- Shows drilling depth on the feed hub, and carries the depth stop.
- Datum: front face of the hub's flange, z = 0, z toward the operator.
- Hub: 62 mm in diameter; flange 67 mm, z -2.5 to 0. A clamp ring behind the flange is drawn forward by two M4 screws at radius 37.5 mm. Slackened, the dial turns on the hub.
- A fixed cup, 82 mm in diameter, stands behind from z -5.5 to -24.2. Its neck, 66 mm in diameter, runs on to z -28.5, where the head's face begins.
- On that face lies a loose stop ring 4 mm thick, with a tab out to radius 47.2 mm. A 4 mm pin, 12 mm long, at radius 45.5 mm in the dial must catch it and take it round to the head's own pin, which is 4 mm in diameter and stands 4 mm out of that face at radius 41 mm.
- One hub turn feeds 70.7 mm; the whole stroke is 130 mm. A pointer reads the dial from above, over a 100 mm circle.
- Load at the pin: 370 N.
- 200 a year.

The dial is a cup turned over: a 7 mm web on the hub's flange, and a rim that reaches back 28 mm round the fixed cup, to 0.5 mm off the head. Its 84 mm bore clears the cup by 1 mm all round. A recess 96 mm across and 4 mm deep makes room for the stop ring's tab. The pin sits in the 8 mm thick rim and shows 4 mm of its length in that recess. The head's face keeps it from coming out.

Every 2 mm of feed is 10.2 degrees, or 8.9 mm on the 100 mm rim, which is easy to read. One turn is 70.7 mm, so 35 ticks fit and the last space stands for 2.7 mm.

Two counterbored holes take the clamping screws. The front tapers to 87 mm.

I turn it from aluminium tube. It is light on the hand-turned hub, and the ticks are cut 0.2 mm deep, so they cannot rub off as print would.

The part in OpenSCAD (millimetres):

```openscad
// Depth dial. One tick for every 2 mm of feed. Origin on the hub's flange.

$fn = 96;
eps = 0.01;

CLEAR = 4.5;  // M4, ISO 273, medium
COUNTERBORE = 8;
STROKE = 130;
FEED_ANGLE = -7;
FEED_MODULE = 1.5;
FEED_TEETH = 15;
FEED_R = FEED_MODULE * FEED_TEETH / 2;
CUP_D = 82;
HUB_D = 62;
DIAL_D = 100;
DIAL_FRONT_D = 87;
DIAL_L = 35;
DIAL_RIM_L = 13;
DIAL_WEB = 7;
DIAL_STEP = 2;
DIAL_SCREW_R = 37.5;
DIAL_SCREW_ANGLES = [58, 238];
TICK_ANGLES = [for (k = [0 : floor(2 * PI * FEED_R / DIAL_STEP) - 1]) 90 - FEED_ANGLE - k * DIAL_STEP / FEED_R * 180 / PI];
DIAL_SCREW_SINK = 4;
TICK_L = 8;
TICK_R = 0.5;
TICK_DEPTH = 0.2;
DIAL_BORE = CUP_D + 2;
DIAL_RECESS_D = 96;
STOP_RING_T = 4;
STOP_TAB_W = 10;
DEPTH_PIN_D = 4;
DEPTH_PIN_L = 12;
HEAD_PIN_R = 41;
DIAL_PIN_R = 45.5;
// from the tab's middle, when they touch
HEAD_PIN_LEAD = asin((STOP_TAB_W + DEPTH_PIN_D) / 2 / HEAD_PIN_R);
DIAL_PIN_LEAD = asin((STOP_TAB_W + DEPTH_PIN_D) / 2 / DIAL_PIN_R);
FEED_TURN = STROKE / FEED_R * 180 / PI;
DIAL_PIN_ANGLE = -HEAD_PIN_LEAD - DIAL_PIN_LEAD - FEED_TURN;  // set for the whole stroke

function polar(r, angle, z = 0) = [r * cos(angle), r * sin(angle), z];

DIAL_PIN = polar(DIAL_PIN_R, DIAL_PIN_ANGLE - FEED_ANGLE, DIAL_WEB - DIAL_L);

rear = DIAL_WEB - DIAL_L;

// Clearance and seat for an ISO 4762 screw, down from the origin.
module counterbored(depth, sink) {
    translate([0, 0, -depth - eps])
        cylinder(d = CLEAR, h = depth + 2 * eps);
    translate([0, 0, -sink])
        cylinder(d = COUNTERBORE, h = sink + eps);
}

module dial() {
    difference() {
        rotate_extrude($fn = 360)
            polygon([
                [HUB_D / 2, 0],
                [DIAL_BORE / 2, 0],
                [DIAL_BORE / 2, rear],
                [DIAL_D / 2, rear],
                [DIAL_D / 2, rear + DIAL_RIM_L],
                [DIAL_FRONT_D / 2, DIAL_WEB - 0.5],
                [DIAL_FRONT_D / 2 - 0.5, DIAL_WEB],
                [HUB_D / 2, DIAL_WEB]
            ]);

        translate([0, 0, rear - eps])
            cylinder(d = DIAL_RECESS_D, h = STOP_RING_T + eps, $fn = 360);

        // the head's face shuts the pin in
        translate(DIAL_PIN - [0, 0, eps])
            cylinder(d = DEPTH_PIN_D, h = DEPTH_PIN_L + eps);

        for (a = TICK_ANGLES)
            translate(polar(DIAL_D / 2 + TICK_R - TICK_DEPTH, a, rear - eps))
                cylinder(r = TICK_R, h = TICK_L + eps);

        for (a = DIAL_SCREW_ANGLES)
            translate(polar(DIAL_SCREW_R, a, DIAL_WEB))
                counterbored(DIAL_WEB, DIAL_SCREW_SINK);
    }
}

dial();
```
